The front idler of a tracked robot is held between two steel guide plates, and side forces in turns bend these outward. Each plate gets two stiffeners on its outer face.

- The plate is 12 mm thick. From its front edge, at axle height, an open slot 26 mm wide runs back 115 mm; the axle sits 68 mm back.
- The plate reaches 72 mm above and 88 mm below the axle, and at least 290 mm back.
- It is welded to a side beam that ends 275 mm behind the front edge. Its inner face carries two webs, 50 mm above and below the axle, 12 mm thick and 42 mm deep beside the slot. They run from 10 mm behind the front edge back past the beam's end.
- Side force at the axle: about 4.5 kN.
- The pair must make the plate at least three times as stiff sideways, across the slot as well.
- It may stand out 35 mm at most, since the belt's edge is near.
- Wet, gritty service; 160 a year.

Stiffness across a 12 mm plate is cheapest to gain by standing material off its face. A length of flat bar, 14 x 12 mm, sawn to 220 mm and welded on with its 14 mm outward, needs no other work.

At the slot the plate alone has 134 x 12³/12 = 19,400 mm⁴. With one bar above the slot and one below, the common section has about 72,000 mm⁴, which is 3.7 times as much. It stands out well under the 35 mm allowed.

The plate as built also has its webs, though. With them it has about 620,000 mm⁴ at the slot without the bars and 790,000 mm⁴ with them. The pair thus makes it only 1.27 times as stiff, and the threefold gain is missed. Bigger bars are not the cure: the webs alone give 32 times the bare plate's stiffness, and 4.5 kN at the axle, 207 mm from the beam, bends the plate by only 4500 x 207³ / (3 x 210,000 x 620,000) = 0.1 mm. Before any bars are sawn, whoever set the threefold gain must say whether the pair is still wanted.

The length lets the bar start 10 mm behind the plate's front edge, pass the axle and run on 115 mm beyond the slot's end, so the slotted part is not left as two loose fingers. It stops 45 mm short of the beam; over that stretch only the webs stiffen the plate. The steel is S355, like any common weldable bar, and is painted with the chassis.

The part in CadQuery (millimetres):

```python
"""Guide rib."""

import cadquery as cq

RIB_W = 14
RIB_T = 12
RIB_LONG = 220

result = cq.Workplane("XY").rect(RIB_W, RIB_T).extrude(RIB_LONG)
```
